Datum: deck plane and shank axis; mm.
- Job: carry a faucet's spout and valve; lead hot and cold water to the valve, mixed water to the spout.
- Below: M32 x 1.5 shank, Ø30 nose stopping at height 16; seal Ø43/36 x 2; two hose ends (M8 x 0.75 tips, Ø9.5 O-ring bores) within Ø27.
- Above: spout flange Ø22, underside at 103; two Ø21 bushes 4.6 long, tops at 102 and 92.2, the upper with a Ø22.5 collar 1 thick above that; O-ring bore Ø17.5 at 85; 90° stop lug, radius 8.6, heights 77.4 to 82.4, centred 35° left of front, swinging ±60°.
- Behind: M6 x 0.75 screw at 95, head seat 15.5 from the axis, Ø10 plug.
- Right: Ø25 cartridge, axis rising 15°, pivot 42.5 out and 76.4 up, floor 23 below it; three Ø4.5 ports on radius 6.25, 120° apart, the mixed one 50° from straight down toward the back (half the lever's 100° sweep); two Ø3 pegs, 8 to each side of the mixed port's radius and 4.6 out along it; M30 x 1 nut.
- Loads: 10 bar, 70 °C; 15.5 N m on the stop; 6.3 kN on the lower bush.
- 60,000 a year, nickel look.

The body needs a slanted boss, a stop chamber and crossing waterways. At 60,000 a year that means a gravity die casting in brass CC754S with sand cores, machined from four sides and nickel plated.

The barrel is 37 mm across, which leaves 2.5 mm outside the M32 thread. The boss is 35 mm, with the same wall outside the M30 nut thread. A 46 mm foot surrounds the seal's recess.

The stop chamber is cored to 10.5 mm radius, 1.9 mm clear of the lug. Its two flat shoulders stand 210° apart: 90° for the lug and 120° of swing. At 15.5 N m they bear about 115 MPa, close to yield.

Mixed water rises through a cored way 7.5 mm wide behind the cold port, which keeps a 2.6 mm wall. Hot and cold run in straight drillings. A 30° lead-in guides each O-ring into its bore.

The part in CadQuery (millimetres):

```python
"""Body."""

import math
import cadquery as cq

BODY_D, BODY_H, BODY_EDGE = 37, 104, 1
FOOT_D, FOOT_H, FOOT_EDGE, FOOT_BLEND = 46, 4.5, 2.5, 1.5
BOSS_D, BOSS_L, BOSS_Z, BOSS_RISE, BOSS_BLEND = 35, 43.5, 65, 15, 4
RECESS_D, RECESS_DEPTH = 23.5, 2  # round the foot of the spout
BUSH_BORE, BUSH_FLOOR = 21, 87.6
SEAL_BORE, SEAL_FLOOR, LEAD_IN = 17.5, 82, 1  # seat of the spout's O-ring
CHAMBER_R, CHAMBER_FLOOR, CHAMBER_TOP, CHAMBER_TURN, CAST_R = 10.5, 76, 82.5, -35, 1.5  # cored room in which the spout's lug swings
WAY_W, WAY_FROM, WAY_TO, WAY_FLOOR, PORT_WALL = 7.5, 2.5, 14.5, 57.5, 2.6  # cored way of the mixed water
SCREW_Z, SCREW_SEAT, SCREW_BORE, SCREW_RELIEF = 95, 15.5, 10, (6.6, 1.5)  # counterbores of the spout screw in the back
SEAT_D, SEAT_DEPTH = 43, 1.6  # holds the base seal
SHANK_SEAT, WELL_D, WELL_H = 16, 28, 44  # room for the shank and the hose ends
POCKET_D, POCKET_FLOOR, NUT_BORE_DEPTH, PEG_HOLE, PEG_DEPTH = 25.3, 21, 12, 3.2, 3.5  # along the boss
INLET_D, INLET_PITCH, INLET_BORE, INLET_BORE_DEPTH, INLET_DEPTH = 8, 0.75, 9.5, 7, 14  # M8 x 0.75 hose ports
PORT_END = {"cold": -7.4, "hot": 4.5, "mixed": 3}  # x at which each port ends
SWIVEL = 60  # to each side
LUG_ANGLE = 90
SCREW_D = 6
SWEEP = 100
PORT_D = 4.5
PORT_R = 6.25
PEGS = [(-8, 4.6), (8, 4.6)]
NUT_D = 30
NUT_PITCH = 1
SHANK_D = 32
SHANK_PITCH = 1.5


def turn(angle):
    return cq.Location((0, 0, 0), (0, 0, 1), angle)


BOSS_AXIS = cq.Vector(math.cos(math.radians(BOSS_RISE)), 0, math.sin(math.radians(BOSS_RISE)))
BOSS = cq.Location(cq.Plane(origin=(0, 0, BOSS_Z), xDir=(0, 1, 0), normal=BOSS_AXIS))
FLOOR = BOSS * cq.Location((0, 0, POCKET_FLOOR)) * turn(180 + SWEEP / 2)  # the cartridge has its inlets on the lever's side
PORTS = {name: FLOOR * turn(120 * k) * cq.Location((0, PORT_R, 0)) for k, name in enumerate(("mixed", "cold", "hot"))}
PORT_DEPTH = {name: (PORTS[name].toTuple()[0][0] - x) / BOSS_AXIS.x for name, x in PORT_END.items()}
INLETS = {name: cq.Vector(PORTS[name].toTuple()[0]) - BOSS_AXIS * PORT_DEPTH[name] for name in ("cold", "hot")}  # where riser and port meet
COLLAR_Z = BODY_H - RECESS_DEPTH


def bore(location, diameter, depth):
    """Tool that goes down from the location."""
    return cq.Workplane(cq.Plane(location)).circle(diameter / 2).extrude(-depth)


def body_outside():
    base = cq.Plane(origin=(0, 0, 0), xDir=(-1, 0, 0), normal=(0, 0, 1))
    boss = cq.Workplane(cq.Plane(BOSS * turn(90))).circle(BOSS_D / 2).extrude(BOSS_L)
    foot = (
        cq.Workplane(base).circle(FOOT_D / 2).extrude(FOOT_H)
        .faces(">Z").edges().fillet(FOOT_EDGE)
    )
    return (
        cq.Workplane(base).circle(BODY_D / 2).extrude(BODY_H)
        .union(boss)
        .edges("%BSPLINE").fillet(BOSS_BLEND)
        .union(foot)
        .edges("%CIRCLE")
        .filter(lambda e: abs(e.Center().z - FOOT_H) < 0.01 and abs(e.radius() - BODY_D / 2) < 0.01)
        .fillet(FOOT_BLEND)
    )


def sector(radius, angle):
    """Centred on the front (-Y); body_chamber turns it to the side toward which the lug points."""
    end = math.radians(angle / 2 - 90)
    x, y = radius * math.cos(end), radius * math.sin(end)
    return (
        cq.Workplane("XY", origin=(0, 0, CHAMBER_FLOOR))
        .moveTo(0, 0).lineTo(-x, y).threePointArc((0, -radius), (x, y)).close()
    )


def body_chamber():
    height = CHAMBER_TOP - CHAMBER_FLOOR
    # its two flat shoulders stop the lug
    chamber = (
        sector(CHAMBER_R, LUG_ANGLE + 2 * SWIVEL).extrude(height)
        .edges("|Z and >Y").fillet(CAST_R)
        .union(
            cq.Workplane("XY", origin=(0, 0, CHAMBER_FLOOR))
            .box(WAY_W, CHAMBER_R, height, centered=(True, False, False))
        )
        .faces("<Z").edges().fillet(CAST_R - 0.1)
    )
    way = (
        cq.Workplane("XY", origin=(0, WAY_FROM, WAY_FLOOR))
        .box(WAY_W, WAY_TO - WAY_FROM, CHAMBER_TOP - WAY_FLOOR, centered=(True, False, False))
        .edges().fillet(2 * CAST_R)
    )
    return (
        chamber.union(way)
        .rotate((0, 0, 0), (0, 0, 1), CHAMBER_TURN)
        # the water rises behind the cold port, and passes over it
        .cut(bore(PORTS["cold"], PORT_D + 2 * PORT_WALL, PORT_DEPTH["cold"]))
    )


body = (
    body_outside()
    .faces("%PLANE").filter(lambda f: f.Center().z > BOSS_Z).edges().fillet(BODY_EDGE)
    .cut(body_chamber())
)

# spout socket
socket = (
    cq.Workplane("XZ")
    .polyline([
        (0, SEAL_FLOOR), (SEAL_BORE / 2, SEAL_FLOOR), (SEAL_BORE / 2, BUSH_FLOOR - LEAD_IN),
        (SEAL_BORE / 2 + LEAD_IN * math.tan(math.radians(30)), BUSH_FLOOR), (BUSH_BORE / 2, BUSH_FLOOR), (BUSH_BORE / 2, COLLAR_Z),
        (RECESS_D / 2, COLLAR_Z), (RECESS_D / 2, BODY_H), (0, BODY_H),
    ])
    .close()
    .revolve(360, (0, 0, 0), (0, 1, 0))
)
# seal seat, shank thread and hose well
well = (
    cq.Workplane("XZ")
    .polyline([
        (0, 0), (SEAT_D / 2, 0), (SEAT_D / 2, SEAT_DEPTH), (SHANK_D / 2, SEAT_DEPTH), (SHANK_D / 2, SHANK_SEAT - 2 * SHANK_PITCH),
        ((SHANK_D - SHANK_PITCH) / 2, SHANK_SEAT - 2 * SHANK_PITCH), ((SHANK_D - SHANK_PITCH) / 2, SHANK_SEAT),
        (WELL_D / 2, SHANK_SEAT), (WELL_D / 2, WELL_H), (0, WELL_H),
    ])
    .close()
    .revolve(360, (0, 0, 0), (0, 1, 0))
)
body = body.cut(socket).cut(well)

for inlet in INLETS.values():  # hose ports and risers
    riser_r, riser_h = (INLET_D - INLET_PITCH) / 2, inlet.z + PORT_D / 2 + 0.5 - WELL_H
    body = body.cut(
        cq.Workplane("XZ", origin=(inlet.x, inlet.y, WELL_H))
        .polyline([
            (0, 0), (INLET_BORE / 2 + LEAD_IN * math.tan(math.radians(30)), 0), (INLET_BORE / 2, LEAD_IN),
            (INLET_BORE / 2, INLET_BORE_DEPTH), (INLET_D / 2, INLET_BORE_DEPTH), (INLET_D / 2, INLET_DEPTH),
            (riser_r, INLET_DEPTH), (riser_r, riser_h), (0, riser_h),
        ])
        .close()
        .revolve(360, (0, 0, 0), (0, 1, 0))
    )

# cartridge pocket and nut thread
boss_end = BOSS * cq.Location((0, 0, BOSS_L))
body = (
    body
    .cut(bore(boss_end, POCKET_D, BOSS_L - POCKET_FLOOR))
    .cut(bore(boss_end, NUT_D - NUT_PITCH, NUT_BORE_DEPTH))
    .cut(bore(boss_end, NUT_D, NUT_BORE_DEPTH - 2 * NUT_PITCH))
)
for name, port in PORTS.items():
    body = body.cut(bore(port, PORT_D, PORT_DEPTH[name]))
for x, y in PEGS:
    body = body.cut(bore(FLOOR * cq.Location((x, y, 0)), PEG_HOLE, PEG_DEPTH))

# thread of the spout screw, and the seat of its head and plug
screw_seat = (0, SCREW_SEAT, SCREW_Z)
body = (
    body
    .cut(cq.Workplane("ZX", origin=(0, 0, SCREW_Z)).circle(SCREW_D / 2).extrude(BODY_D))
    .cut(cq.Workplane("ZX", origin=screw_seat).circle(SCREW_BORE / 2).extrude(BODY_D))
    .cut(cq.Workplane("ZX", origin=screw_seat).circle(SCREW_RELIEF[0] / 2).extrude(-SCREW_RELIEF[1]))
)

result = body
```
